Please design the wheel that saws silicon wafers on a dicing saw, cutting edge included. We need 200,000 a year, one per blade.

Take the saw's flange face as zero, with forward positive. The flange is flat and 48 mm across. A plain 19.05 mm pilot in its middle must centre the wheel within 6 µm. A flat nut face, 30 mm across, closes at +4 to +5 mm with 1,500 N. Nothing may reach past +6 mm.

The edge runs at 55.56 ± 0.1 mm diameter, close to the flange plane. It cuts 0.25 mm deep, including 0.05 mm of tape, with a kerf of at most 35 µm. Everything thicker than the edge stays 0.1 mm clear of the wafer.

Speed is 45,000 rpm, with 60,000 to survive; torque is 0.57 N m. Keep it under 25 g. The edge must conduct to the pilot or flange. Wet gloves must hold it 4 mm inward of the edge. It meets deionised water and slurry.

The edge must be a foil and the body a stiff wheel, so I turn the body from aluminium 7075-T6 and electroform a nickel-diamond ring on its back. The joint is metal, so the edge conducts.

The ring is 0.025 mm thick, for a kerf of about 29 µm. It overhangs by 0.46 mm: 0.25 for the cut, 0.10 for clearance and 0.11 for wear. Its 50 mm bore clears the flange.

Just inward of the overhang the rim is 0.15 mm thick. A facet and a 20° bevel then rise to the neck, which opens the cut to water and keeps the mass near 20 g.

The bore is 19.055 mm, honed for 5 µm of play, with a chamfer at each end. The nut bears on a land at +4.5 mm, flat out to 30.6 mm. Friction there passes 1,500 × 0.15 × 0.0125 = 2.8 N m, so no key is needed.

The lip flares to 46 mm, 4.8 mm inside the edge, to give wet gloves a better hold.

CAD program (CadQuery, mm):

```python
"""Hub."""

from math import radians, tan
import cadquery as cq

BLADE_D = 55.57
BLADE_T = 0.025  # for a kerf of 0.029
EXPOSURE = 0.46  # overhang beyond the hub, 18 times the thickness
RING_BORE = 50  # the saw's flange seats on the hub inside it
NOSE = 0.008  # bevel dressed on both corners of the edge
BORE = 19.055  # slides on the standard 19.05 (3/4 inch) hub blade spindle
BORE_CHAMFER = 0.5
HUB_D = BLADE_D - 2 * EXPOSURE
HUB_T = 5
RIM_T = 0.15  # backs the ring right up to its overhang
FACET_D = 53.2  # narrow band between rim and bevel
FACET_ANGLE = 25
BEVEL_ANGLE = 20
NECK_D = 45.5
LIP_D = 46  # flared grip for fingers or a changing tool
LIP_CHAMFER = 0.2
RECESS_D = 32  # its floor is the land on which the saw's nut bears
RECESS_DEPTH = 0.5
RECESS_ANGLE = 45
ROOT_R = 0.5  # in the neck and round the land
FACET_Z = RIM_T + (HUB_D - FACET_D) / 2 * tan(radians(FACET_ANGLE))
NECK_Z = FACET_Z + (FACET_D - NECK_D) / 2 * tan(radians(BEVEL_ANGLE))
LAND_D = RECESS_D - 2 * RECESS_DEPTH / tan(radians(RECESS_ANGLE))
LAND_Z = HUB_T - RECESS_DEPTH


def circle_at(part, d, z):
    """The round edge of that diameter and height."""
    circles = part.edges("%CIRCLE").vals()
    return min(circles, key=lambda e: abs(2 * e.radius() - d) + abs(e.Center().z - z))


# Flat back, rim, bevel, neck and lip
hub = (
    cq.Workplane("XZ")
    .polyline([
        (BORE / 2, 0), (HUB_D / 2, 0), (HUB_D / 2, RIM_T), (FACET_D / 2, FACET_Z),
        (NECK_D / 2, NECK_Z), (LIP_D / 2, HUB_T),
        # Recess for the nut
        (RECESS_D / 2, HUB_T), (LAND_D / 2, LAND_Z), (BORE / 2, LAND_Z),
    ])
    .close()
    .revolve(360, (0, 0, 0), (0, 1, 0))
)
hub = hub.newObject([circle_at(hub, NECK_D, NECK_Z), circle_at(hub, LAND_D, LAND_Z)]).fillet(ROOT_R)
hub = hub.newObject([circle_at(hub, LIP_D, HUB_T)]).chamfer(LIP_CHAMFER)
hub = hub.newObject([circle_at(hub, BORE, LAND_Z)]).chamfer(BORE_CHAMFER)
hub = hub.newObject([circle_at(hub, BORE, 0)]).chamfer(BORE_CHAMFER)  # lead-in for the spindle

# Cutting ring, grown on the outer band of the back; it is all nickel and diamond, with no aluminium in the overhang
ring = cq.Workplane("XY").circle(BLADE_D / 2).circle(RING_BORE / 2).extrude(-BLADE_T)
hub = hub.union(ring)
hub = hub.newObject([circle_at(hub, BLADE_D, z) for z in (0, -BLADE_T)]).chamfer(NOSE)

result = hub
```
